- Job: a fixed tube up the middle of a robot's turning base joint. Cables pass inside; gear oil stays outside.
- Datum: the base's underside, heights upward on the joint's axis.
- Below, it mates with a face at 121 mm that looks down, with a 78 mm bore above it. Round the bore's mouth is a step for a 2 mm O-ring. Three M5 threads lie on a 96 mm circle. The recess round the face is 107 mm across.
- A gear sleeve with an 80 mm bore spins round the tube at about 1,000 rpm.
- On top, a 75 × 95 × 10 lip seal in the turning frame sits at 284 to 294 mm and wipes the tube at up to 175°/s.
- A plastic liner, 65.5 mm outside, drops in from above and hangs by its 74 mm flange at 300 mm. It is in the tube before the tube is fitted.
- 1,500 a year.

The liner and the spinning sleeve leave a ring between 65.5 and 80 mm. I bore the tube to 66 and turn it to 76 outside, which leaves a 5 mm wall and 2 mm of air to the sleeve on each side.

It is turned from C45, which can be hardened where the seal runs. The 18 mm from 278 to 296 are ground to 75 mm and hardened, so the lip's track lies well inside the land. The step down from 76 also lets the rest of the tube stay as turned.

At the foot, a 77.95 mm pilot centres the tube in its 78 mm bore over 20.4 mm of length, above the O-ring's step. Below it a flange, 106 mm across and 6 thick, closes on the O-ring and takes the three M5 screws. The tube is fitted from below, so every diameter shrinks upward. At the upper end, a 1 mm chamfer at 45° would meet the lip at 73 mm. That is too blunt: a 75 mm seal wants about 70.5 mm there and a slope of 15 to 30°, or the edge can fold the lip and let oil down onto the cables. So the tube ends in a cone 4 mm long, from 75 down to 70.5 mm, which slopes at 29°. It starts at 296, clear of the seal, and leaves a rim 1.25 mm wide for the liner's flange. The liner goes up through the seal with the tube, so its 74 mm flange would still meet the lip ahead of the cone. The flange must therefore come down to 70 mm, with its lower edge left sharp, and then rests on 1 mm of that rim. I have asked the liner's designer for this.

CAD program (CadQuery, mm):

```python
"""Cable tube."""

import cadquery as cq

CLEAR = {3: 3.4, 4: 4.5, 5: 5.5, 6: 6.6, 8: 9, 10: 11, 12: 13.5, 16: 17.5}
BASE_SEAT = 143
TUBE_PILOT, TUBE_SEAL = 78, (75, 95, 10)
LEAD_IN = [(TUBE_SEAL[0] / 2, 296), (70.5 / 2, 300)]  # corners (r, z) of the cone that opens the seal's lip, in place of the upper end's outer chamfer

pilot = (TUBE_PILOT - 0.05) / 2
outside = [
    (52, 115), (53, 116), (53, 120), (52, 121),
    (pilot, 121), (pilot, BASE_SEAT),
    (38, BASE_SEAT), (38, 278),
    (TUBE_SEAL[0] / 2, 278), *LEAD_IN,
]
inside = [(34, 300), (33, 299), (33, 116), (34, 115)]

tube = cq.Workplane("XZ").polyline(outside + inside).close().revolve(360, (0, 0, 0), (0, 1, 0))

screws = (
    cq.Workplane("XY", origin=(0, 0, 115))
    .polarArray(96 / 2, 90, 360, 3)
    .circle(CLEAR[5] / 2)
    .extrude(7)
)

result = tube.cut(screws)
```
